- Holds a gearmotor down inside the sealed, dry housing of a pool robot, and takes its torque.
- Datum: the motor's front face and shaft axis; mm.
- Motor: 36 across, with a nose 16 across on its face. Four M3 threads on a 28 circle, at 45° to the vertical.
- The nose goes on into a pilot in the housing wall, and that pilot alone must centre the motor.
- Housing: two bosses for 2.9 screws, tops 22 below the axis, 24 to each side of it and 10.5 behind the face.
- Free space in front of the face: 5, screw heads included.
- Torque 0.7 N m, about 1.0 at peak, both ways.
- The screws into the housing are driven from above.
- Needed: 40,000 a year.

Only 5 mm is free in front of the motor, and a pan head takes 2.4 of it. A moulded bracket would be thick for that space; a 1.5 mm sheet fits. At 40,000 a year a progressive die pierces, trims and bends it from stainless steel.

It is a simple angle. The upright lies on the motor's face and tapers toward the top. The foot turns back under the motor, clear of its case by 2.5 mm, and spreads to 60 mm so that both screws stand beside the motor, where a driver reaches them. At 1 N m those screws, 48 mm apart, share a couple of 21 N.

The nose hole is 16.4 mm and the screw holes are loose too. But the M3 screws are out of reach once the nose is in its pilot, so they are tightened before, and the foot could then sit 0.2 mm too high or too low; its own screws would force the shaft off the pilot's centre. So the M3 screws are tightened in a jig, with a bore for the nose and two pads at the height of the moulded bosses, 22 mm below the axis. In the housing the pilot sets the motor first, and the foot, with 0.35 mm of play round its screws, is tightened where it lies, without forcing the shaft sideways.

The model, in FreeCAD:

```python
"""Motor bracket. Z is the shaft's axis and Y is up. z = 0 is the bracket's outer face; the motor's front face lies at z = 1.5, and the motor runs on from there toward +Z."""

import FreeCAD as App
import Part
from FreeCAD import Vector
from math import cos, radians, sin

SMALL_CLEAR = 3.3
MODULE = 2
SMALL_TEETH = 18
BRUSH_Z = 28
STEP = MODULE * SMALL_TEETH
DRIVE_Z = BRUSH_Z + 2 * STEP
GEARMOTOR_PCD = 28
GEARMOTOR_NOSE = (16, 9)
BRACKET, BRACKET_Z, BRACKET_SCREW_X, BRACKET_REACH = 1.5, 78, 24, 12


def plate(points, thick):
    """A flat plate on XY through corners (x, y), or (x, y, radius) where they are rounded."""
    corners = [Vector(p[0], p[1], 0) for p in points]
    solid = Part.Face(Part.makePolygon(corners + corners[:1])).extrude(Vector(0, 0, thick))
    for x, y, radius in (p for p in points if len(p) == 3):
        middle = Vector(x, y, thick / 2)
        solid = solid.makeFillet(radius, [e for e in solid.Edges if e.CenterOfMass.distanceToPoint(middle) < 1e-4])
    return solid


def both_ways(points):
    """Half an outline, and its mirror image about x = 0."""
    return points + [(-p[0], *p[1:]) for p in points[::-1] if p[0]]


def polar(r, angle):
    return (r * cos(angle), r * sin(angle))


def angle_piece(upright, foot, thick, level):
    """A sheet bracket: the upright lies in XY, and is bent up at y = level into the foot, given as (x, z) corners."""
    left, right = min(p[0] for p in foot), max(p[0] for p in foot)
    y, z = level + 2 * thick, 2 * thick

    def on_bend(r, angle):
        dy, dz = polar(r, radians(angle))
        return Vector(left, y + dy, z + dz)

    outer = [on_bend(2 * thick, a) for a in (180, 225, 270)]
    inner = [on_bend(thick, a) for a in (270, 225, 180)]
    profile = Part.Wire([
        Part.Arc(*outer).toShape(),
        Part.LineSegment(outer[-1], inner[0]).toShape(),
        Part.Arc(*inner).toShape(),
        Part.LineSegment(inner[-1], outer[0]).toShape(),
    ])
    bend = Part.Face(profile).extrude(Vector(right - left, 0, 0))

    foot_plate = plate(foot, thick)
    foot_plate.Placement = App.Placement(Vector(0, level + thick, 0), App.Rotation(Vector(1, 0, 0), 90))
    return plate(upright, thick).multiFuse([bend, foot_plate]).removeSplitter()


GEARMOTOR_SCREWS = [polar(GEARMOTOR_PCD / 2, radians(a)) for a in (45, 135, 225, 315)]
BRACKET_LEVEL = BRACKET_Z - DRIVE_Z
BRACKET_UPRIGHT = both_ways([(30, BRACKET_LEVEL + 2 * BRACKET), (30, -8, 4), (13, 18, 4)])
BRACKET_FOOT = both_ways([(30, 2 * BRACKET), (30, BRACKET_REACH + 6, 3)])
BRACKET_HOLES = [(0, 0, GEARMOTOR_NOSE[0] + 0.4)] + [(x, y, 3.4) for x, y in GEARMOTOR_SCREWS]

bracket = angle_piece(BRACKET_UPRIGHT, BRACKET_FOOT, BRACKET, BRACKET_LEVEL)
for x, y, d in BRACKET_HOLES:
    bracket = bracket.cut(Part.makeCylinder(d / 2, BRACKET + 2, Vector(x, y, -1)))
for x in (-BRACKET_SCREW_X, BRACKET_SCREW_X):
    bracket = bracket.cut(Part.makeCylinder((SMALL_CLEAR + 0.3) / 2, 20, Vector(x, -10, BRACKET_REACH), Vector(0, -1, 0)))

result = bracket
Part.show(result)
```
